Design the cover that closes one side of a crawler's drive bay and carries both wheel axles of that side. One part must suit left and right.

Stations are measured outward from the hull's centre plane; heights from the line of the axles.
- Hull side: flat, at 46 mm, reaching 34 mm below the axles. Its opening is a slot with round ends of 24.5 mm radius, 207 mm between centres.
- Two axle carriers, 207 mm apart: 38 mm spigots that end at 45 mm, and 55 mm flanges that seat at 53 mm, each held by four M3 screws on a 46 mm circle, at 45 degrees to the line of the axles. Their bearings must be kept from sliding inward.
- Sprocket hubs of 26 mm turn inside the carriers' line; the chain reaches out to 42.8 mm.
- Chain tensioner: a 24 x 6 mm disc on an M8 stud, set from outside. Seen from outside it is 4.5 mm left of the middle and 9.6 mm below the axles.
- 1 bar of gas inside, water outside.
- A knock of 500 N at a tyre, 101 mm out.
- 240 a year.

Chain alignment and sealing both hang on this plate. I mill it from 6061-T6 and anodise it, and bore both carrier seats in one set-up so that the axles stay parallel.

The plate is 7 mm thick outside the hull. A 2.5 mm plug fits the opening with 0.04 mm round it and locates the cover. The plug ends at 43.5 mm, 0.7 mm clear of the chain.

Each 38 mm seat is 8.1 mm deep. The 1.4 mm floor that remains, with a 28 mm hole for the sprocket's hub, keeps the bearings in. Four blind M3 threads hold each carrier. The tyre's knock puts up to 300 N on the worst screw.

The tensioner's disc sits in a 24 mm pocket from inside, and only its stud comes through.

A 1.5 mm O-ring lies in the rim between plug and screws. At 1 bar it sees 1.3 kN, or 95 N on each of fourteen M3 screws; their spacing keeps the long sides closed.

The part in build123d (millimetres):

```python
"""Side cover."""

import math
from dataclasses import dataclass
from functools import cache
from build123d import *

WHEELBASE = 207
SIDES = (-1, 1)
PITCH = {2: 0.4, 2.5: 0.45, 3: 0.5, 4: 0.7, 5: 0.8, 6: 1.0, 8: 1.25}  # ISO 261 coarse
CLEAR = {2: 2.4, 2.5: 2.9, 3: 3.4, 4: 4.5, 5: 5.5, 6: 6.6, 8: 9}  # ISO 273 medium
SINK = 2.24  # ISO 10642 head, in diameters
GLAND = {1: (1.5, 0.75), 1.5: (2.0, 1.15), 2: (2.7, 1.5)}  # O-ring cord: groove width, depth
SLIP, LEAD = 0.04, 0.5  # gap all round the plug; lead-in chamfer
END_PLAY = 0.1  # of a pair of bearings between the shoulders of its housing
BODY_HALF = 46
WINDOW_R = 24.5
COVER_R, COVER_T, COVER_PLUG, COVER_SEAL_R, COVER_SCREW_R = 34, 7, 2.5, 26.7, 30.5  # side covers
COVER_IN, COVER_OUT = BODY_HALF - COVER_PLUG, BODY_HALF + COVER_T
AXLE_BEARINGS = (45, 72)
CARRIER_D = 38
CARRIER_PCD = 46
CHAIN_PITCH = 8
CHAIN_LINKS = 66
CHAIN_HIGH = 7.1
SPROCKET_TEETH = 14
SPROCKET_HUB = 26
SPROCKET_R = CHAIN_PITCH / 2 / math.sin(math.pi / SPROCKET_TEETH)
SHOE_R = 60
SHOE_ABOVE = 7.5
ECCENTRIC_D = 24
ECCENTRIC_T = 6
ECCENTRIC_THROW = 7
ECCENTRIC_M = 8
ECCENTRIC_SET = 40  # from its lowest point, with a new chain; turned on from outside, it lifts the shoe 12 mm more and takes up 4.8 mm


def polar(r, angle):
    return r * math.cos(math.radians(angle)), r * math.sin(math.radians(angle))


def circle_of(r, count, start=0):
    return [polar(r, start + 360 * k / count) for k in range(count)]


def four(x, y):
    return [(i * x, j * y) for i in SIDES for j in SIDES]


def top(z):
    return Plane.XY.offset(z)


def under(z):
    """A face that looks down; x is kept, so y is turned round."""
    return Plane((0, 0, z), (1, 0, 0), (0, 0, -1))


def flipped(points):
    return [(x, -y) for x, y in points]


@dataclass(frozen=True)
class Holes:
    """Like holes in one face. A tapped or reamed hole is drawn at its full diameter for its depth, over a deeper core hole."""
    face: Plane
    at: list
    d: float
    depth: float
    pitch: float = 0
    through: bool = False
    sink: float = 0
    head: tuple = ()  # counterbore: diameter, depth
    flat: bool = False
    ream: bool = False

    @property
    def core(self):
        return round(self.d - 0.2, 1) if self.ream else round(self.d - self.pitch, 1 if self.pitch > 0.5 else 2)

    @property
    def drilled(self):
        return self.depth + (0 if self.through else 1 if self.ream else 2 * self.pitch)


def tapped(face, at, d, depth, pitch=None, **more):
    return Holes(face, at, d, depth, pitch or PITCH[d], **more)


def clearance(face, at, d, depth, sunk=False, **more):
    return Holes(face, at, CLEAR[d], depth, through=True, sink=SINK * d + 0.04 if sunk else 0, **more)


def section(*corners):
    """Half the section of a turned piece: corners (r, z), or (r, z, chamfer)."""
    points = []
    for k, corner in enumerate(corners):
        here = Vector(corner[:2])
        near = [Vector(corners[n % len(corners)][:2]) for n in (k - 1, k + 1)]
        points += [here + (p - here).normalized() * corner[2] for p in near] if len(corner) > 2 else [here]
    with BuildSketch(Plane.XZ) as half:
        Polygon(*[(p.X, p.Y) for p in points], align=None)
    return half.sketch


@cache
def drill_shape(d, depth, core, drilled, pointed, sink, head):
    mouth = [(head[0] / 2, 1), (head[0] / 2, -head[1]), (d / 2, -head[1])] if head else [(sink / 2, 1), (sink / 2, 0), (d / 2, (d - sink) / 2)] if sink else [(d / 2, 1)]
    foot = [(core / 2, -depth), (core / 2, -drilled)] if drilled > depth else []
    with BuildPart() as shape:
        revolve(section((0, 1), *mouth, (d / 2, -depth), *foot, (0, -drilled - 0.3 * core * pointed)), Axis.Z)
    return shape.part


def drill(*sets):
    """Cuts sets of holes out of the piece in hand."""
    for h in sets:
        shape = drill_shape(h.d, h.depth + 0.5 * h.through, h.core, h.drilled, not (h.through or h.flat), h.sink, h.head)
        with Locations(*[h.face * Pos(x, y) for x, y in h.at]):
            add(shape, mode=Mode.SUBTRACT)


def seal_groove(outline, cord, face):
    """Cuts an O-ring groove along outline(0) into a face; outline(g) is the same line, g further out."""
    wide, deep = GLAND[cord]
    extrude(face * (outline(wide / 2) - outline(-wide / 2)), deep, dir=-face.z_dir, mode=Mode.SUBTRACT)


def stadium(r):
    with BuildSketch() as s:
        SlotCenterToCenter(WHEELBASE, 2 * r)
    return s.sketch


COVER_SCREWS = [(45 * k, s * COVER_SCREW_R) for s in SIDES for k in range(-2, 3)] + [(i * (WHEELBASE / 2 + x), j * y) for x, y in [polar(COVER_SCREW_R, 40)] for i, j in four(1, 1)]
AXLE_SEATS = [(s * WHEELBASE / 2, 0) for s in SIDES]
CARRIER_SCREWS = circle_of(CARRIER_PCD / 2, 4, 45)
RUN_LINKS = (CHAIN_LINKS - SPROCKET_TEETH) // 4
SPROCKET_TURN = math.degrees((RUN_LINKS * CHAIN_PITCH - WHEELBASE / 2) / SPROCKET_R)
WRAP = [(WHEELBASE / 2 + x, y) for x, y in (polar(SPROCKET_R, 90 - SPROCKET_TURN - 360 * k / SPROCKET_TEETH) for k in range(SPROCKET_TEETH // 2 + 1))]
CROWN_SLOPE = math.atan2(CHAIN_PITCH / 2, SHOE_R + CHAIN_HIGH / 2)
RUN_SLOPE = math.acos((WRAP[-1][0] / CHAIN_PITCH - math.cos(CROWN_SLOPE)) / (RUN_LINKS - 1))
CHAIN_CREST = WRAP[-1][1] + CHAIN_PITCH * ((RUN_LINKS - 1) * math.sin(RUN_SLOPE) + math.sin(CROWN_SLOPE))
SHOE_Y = CHAIN_CREST - (SHOE_R + CHAIN_HIGH / 2) / math.cos(CROWN_SLOPE) + SHOE_R - SHOE_ABOVE
ECCENTRIC_AT = tuple(round(v + pin, 2) for v, pin in zip(polar(ECCENTRIC_THROW, 90 + ECCENTRIC_SET), (0, SHOE_Y)))
COVER_HOLES = {
    "screws": clearance(top(COVER_OUT), COVER_SCREWS, 3, COVER_T),
    "carriers": tapped(top(COVER_OUT), [(a + x, y) for a, _ in AXLE_SEATS for x, y in CARRIER_SCREWS], 3, 5),
    "eccentric": clearance(top(COVER_OUT), [ECCENTRIC_AT], ECCENTRIC_M, COVER_OUT - COVER_IN - ECCENTRIC_T),
}
COVER_SEATS = Holes(top(COVER_OUT), AXLE_SEATS, CARRIER_D, COVER_OUT - AXLE_BEARINGS[0] + END_PLAY, flat=True, sink=CARRIER_D + 2 * LEAD)  # its floor holds the bearings in
COVER_BORES = Holes(top(COVER_OUT), AXLE_SEATS, SPROCKET_HUB + 2, COVER_OUT - COVER_IN, through=True)
ECCENTRIC_SEAT = Holes(under(COVER_IN), flipped([ECCENTRIC_AT]), ECCENTRIC_D, ECCENTRIC_T, flat=True, sink=ECCENTRIC_D + 1.6)

with BuildPart() as cover:
    extrude(top(BODY_HALF) * stadium(COVER_R), COVER_T)
    chamfer(cover.edges().group_by(Axis.Z)[-1], LEAD)
    extrude(top(BODY_HALF) * stadium(WINDOW_R - SLIP), -COVER_PLUG)
    chamfer(cover.edges().group_by(Axis.Z)[0], LEAD)
    seal_groove(lambda g: stadium(COVER_SEAL_R + g), 1.5, under(BODY_HALF))
    drill(COVER_SEATS, COVER_BORES, ECCENTRIC_SEAT, *COVER_HOLES.values())

result = cover.part
```
